- Catches the outer edge of a rubber track's upper run if it tips or sags next to its carrier roller.
- Datum: the track's centre line, and the upper face of the steel plate below it.
- The plate is 3 mm thick and ends 76 mm outside the centre line. The guide stands on it.
- The track is 200 mm wide. Its inner face runs 79 mm above the plate and must not touch the guide in normal running.
- Nothing may stand out further than 105 mm from the centre line.
- Load: about 200 N downward from the track's edge, plus knocks from branches.
- Mud packs in here and must be able to fall out.
- 200 a year.

Only the last few millimetres of the track need catching, and the plate ends 24 mm short of its edge. So the guide has to reach out and then up. A bent rod does both in one piece, and mud falls past it where a plate bracket would hold it.

I take 12 mm S355 rod with one right-angle bend. The lower leg lies on the plate for 42 mm, enough for a weld on each side. The upright stands 95 mm from the centre line, under the track's edge, and its outside at 101 stays within the limit. It ends 68 mm above the plate, so the track must drop 11 mm before it touches.

The load acts 19 mm outside the plate: 200 N x 19 = 3.8 Nm, or 22 MPa. The rest is for knocks. The bend's radius is 20 mm, and it starts just inside the plate's edge.

The part in CadQuery (millimetres):

```python
"""Track guide.

The origin is where the axes of the two legs meet: 95 mm outside the track's centre line and 6 mm above the plate. y points outward, z up.
"""

import cadquery as cq

GUIDE_D = 12
GUIDE_LEGS = (62, 62)
GUIDE_R = 20

path = (
    cq.Workplane("YZ")
    .moveTo(-GUIDE_LEGS[0], 0)
    .lineTo(-GUIDE_R, 0)
    .tangentArcPoint((0, GUIDE_R), relative=False)
    .lineTo(0, GUIDE_LEGS[1])
)

result = (
    cq.Workplane("XZ", origin=(0, -GUIDE_LEGS[0], 0))
    .circle(GUIDE_D / 2)
    .sweep(path)
)
```
